Between a robot's wrist and its gripper sits an adapter that also holds a 150 g camera, 60 a year. On the wrist's axis, with y towards the camera, the wrist has a Ø31.5 recess, four M6 threads on Ø50 at 45° and a Ø6 pin hole at y 25; the gripper is Ø70, has M3 screws at x ±15, y ±28.3 that reach 4 mm into this part, dowels of Ø3 at x ±32, and a Ø10 plug that goes through to the wrist. The camera, 150 x 28 mm, is centred at y 66 with M4 screws at x ±22.5 and its cable in the middle, and the gripper lifts 5 kg held about 156 mm in front of this part.

It has to locate on two sides and add little length, because every millimetre here is lever for the wrist. A 6 mm plate of 6061-T6 does it, milled from the spigot side first and anodised.

A spigot of Ø31.46 x 3 mm centres it in the wrist's recess, and a Ø6 pin sets the angle. The M6 screws are countersunk, so the gripper lies flat over them; the Ø13.5 sinks are 3.5 mm deep and leave 2.5 mm of plate below.

The gripper's M3 threads go right through. The part's 49 N at 156 mm is 7.6 N m, or about 70 N on each of the two stretched screws, which 4 mm of thread holds easily.

The outline is a Ø72 disc with a neck that narrows to 46 mm, widens to 72 mm under the camera and ends at y 74. That backs both camera screws, and a Ø8 hole between them takes the cable. The plug passes a Ø12 hole.

CAD program (FreeCAD, mm):

```python
"""Camera bracket. Adapter between tool flange and gripper; its neck carries the camera."""

import math
import FreeCAD as App
import Part
from FreeCAD import Vector

FIT = 0.04
DOWEL_D = 3
PIN_PRESS = 0.02
TOOL_PCD = 50
TOOL_RECESS = (31.5, 6.2)
TOOL_PIN = 6
BRACKET_T = 6
CAMERA_Y = 66
GRIPPER_D = 70
DOWN = Vector(0, 0, -1)
CLEAR = {2.5: 2.9, 3: 3.4, 4: 4.5, 5: 5.5, 6: 6.6, 8: 9}


def sin(angle):
    return math.sin(math.radians(angle))


def cos(angle):
    return math.cos(math.radians(angle))


def axial(points, z):
    return [Vector(x, y, z) for x, y in points]


def bolt_circle(r, count, z, start=0):
    return axial([(r * cos(start + 360 * k / count), r * sin(start + 360 * k / count)) for k in range(count)], z)


def corners(x, y):
    return [(i * x, j * y) for j in (-1, 1) for i in (-1, 1)]


def drill(part, patterns):
    """Cuts patterns of holes into the part."""
    tools = []
    for name, places, d, depth, countersink in patterns:
        for p in places:
            tools.append(Part.makeCylinder(d / 2, depth, p, DOWN))
            if countersink:
                tools.append(Part.makeCone(countersink / 2, d / 2, (countersink - d) / 2, p, DOWN))
    return part.cut(tools)


CAMERA_CABLE_HOLE = 8
TOOL_PLUG_D = 10


def tool_screws(z):
    return bolt_circle(TOOL_PCD / 2, 4, z, 45)


BRACKET_SPIGOT = 3
BODY_PCD = 64


def body_screws(z):
    return axial(corners(BODY_PCD / 2 * cos(62), BODY_PCD / 2 * sin(62)), z)


def body_dowels(z):
    return bolt_circle(BODY_PCD / 2, 2, z)


def camera_screws(z):
    return axial([(-22.5, CAMERA_Y), (22.5, CAMERA_Y)], z)


def short_arc(centre, start, end):
    """The shorter arc about centre from start to end."""
    middle = (start - centre) + (end - centre)
    middle = middle * ((start - centre).Length / middle.Length)
    return Part.Arc(start, centre + middle, end).toShape()


def bracket_outline():
    disc_r = GRIPPER_D / 2 + 1
    waist_r = 26
    fillet_r = 6
    top = CAMERA_Y + 8

    # The waist curves inwards between the disc and the camera end
    foot, shoulder = Vector(24, 24, 0), Vector(36, 54, 0)
    chord = shoulder - foot
    reach = math.sqrt(waist_r**2 - (chord.Length / 2) ** 2)
    waist = (foot + shoulder) * 0.5 + Vector(chord.y, -chord.x, 0) * (reach / chord.Length)

    # Centre of the fillet that touches both the disc and the waist
    span = waist.Length
    along = ((disc_r + fillet_r) ** 2 - (waist_r - fillet_r) ** 2 + span**2) / (2 * span)
    across = math.sqrt((disc_r + fillet_r) ** 2 - along**2)
    blend = waist * (along / span) + Vector(-waist.y, waist.x, 0) * (across / span)
    on_disc = blend * (disc_r / (disc_r + fillet_r))
    on_waist = waist + (blend - waist) * (waist_r / (waist_r - fillet_r))

    side_end = Vector(36, top - fillet_r, 0)
    top_end = Vector(36 - fillet_r, top, 0)
    right = [
        short_arc(blend, on_disc, on_waist),
        short_arc(waist, on_waist, shoulder),
        Part.LineSegment(shoulder, side_end).toShape(),
        short_arc(Vector(36 - fillet_r, top - fillet_r, 0), side_end, top_end),
    ]
    left = [e.mirror(Vector(0, 0, 0), Vector(1, 0, 0)) for e in reversed(right)]
    disc = Part.Arc(Vector(-on_disc.x, on_disc.y, 0), Vector(0, -disc_r, 0), on_disc).toShape()
    end = Part.LineSegment(top_end, Vector(-top_end.x, top, 0)).toShape()
    return Part.Face(Part.Wire([disc] + right + [end] + left))


def bracket_holes():
    return [
        ("tool screws", tool_screws(BRACKET_T), CLEAR[6], BRACKET_T, 13.5),
        ("tool pin", axial([(0, TOOL_PCD / 2)], BRACKET_T), TOOL_PIN - PIN_PRESS, BRACKET_T, None),
        ("gripper screws", body_screws(BRACKET_T), 3, BRACKET_T, None),
        ("camera screws", camera_screws(BRACKET_T), CLEAR[4], BRACKET_T, None),
        ("body dowels", body_dowels(BRACKET_T), DOWEL_D - PIN_PRESS, BRACKET_T, None),
        ("gripper plug", axial([(0, 0)], BRACKET_T), TOOL_PLUG_D + 2, BRACKET_T + BRACKET_SPIGOT, None),
        ("camera cable", axial([(0, CAMERA_Y)], BRACKET_T), CAMERA_CABLE_HOLE, BRACKET_T, None),
    ]


outline = bracket_outline()
bracket = outline.extrude(Vector(0, 0, BRACKET_T))
spigot = Part.makeCylinder((TOOL_RECESS[0] - FIT) / 2, BRACKET_SPIGOT, Vector(0, 0, 0), DOWN)
bracket = bracket.fuse(spigot).removeSplitter()
bracket = drill(bracket, bracket_holes())

result = bracket
Part.show(result)
```
